- Joins the rod of an excavator's boom cylinder to the bracket that carries the boom.
- Cylinder eye: 30 mm bore, 109 mm wide, with its own greased bush.
- Bracket: a 30 mm bore on each side, from 55 to 72 mm from the middle. The bosses are 44.45 mm across.
- Load: 56 kN square to the axis, reversing with every lift.
- The cylinder must come off in the field, with the pin drawn out to one side.
- Rain, mud and wash-down.
- One per machine, 600 a year.

The eye nearly fills the bracket, so the pin works in shear at two sections, but over that width it also bends. At 56 kN each section carries 28 kN over 702 mm², or 40 MPa. With the load spread evenly along the eye, the bending moment in the middle is 28,000 x (63.5 - 27.25) = 1,015,000 Nmm. Over a section modulus of 2,624 mm³ that is 387 MPa; it is less in truth, as the bent pin bears more on the eye's ends. The bosses see 28,000/(30 x 17) = 55 MPa. Strength and wear both count, so I use 42CrMo4, tempered to 34 HRC, turned, ground to 29.9 mm and zinc plated. It yields at 900 MPa and stands about 400 MPa reversing, so the pin holds, but with little to spare in fatigue.

One end has a head 44.45 mm across, the same as the boss it rests on, and 6 mm thick. The shank is 164 mm long: 144 mm for the bracket and 20 mm beyond it. An 8.5 mm cross hole, 8 mm outside the far boss, takes an M8 bolt that keeps the pin in. With that bolt out, the pin is driven out headwards. A 1.5 mm chamfer helps it into the bores.

The model, in OpenSCAD:

```openscad
// Rod pin. z = 0 is the underside of the head, on the boss's outer face; the bracket's middle is at z = -72.

$fn = 96;

MAIN_PIN = 30;
PLAY = 0.1;
BOSS_D = 44.45;
ROD_OUT = 72;

d = MAIN_PIN;
head = BOSS_D;
length = 2 * ROD_OUT + 20;
cross = 2 * ROD_OUT + 8;

r = (d - PLAY) / 2;

module pin() {
    rotate_extrude()
        polygon([
            [0, -length],
            [r - 1.5, -length],
            [r, 1.5 - length],
            [r, 0],
            [head / 2, 0],
            [head / 2, 5],
            [head / 2 - 1, 6],
            [0, 6],
        ]);
}

module cross_hole() {
    translate([0, 0, -cross])
        rotate([90, 0, 0])
            cylinder(h = 2 * d, d = 8.5, center = true);
}

difference() {
    pin();
    cross_hole();
}
```
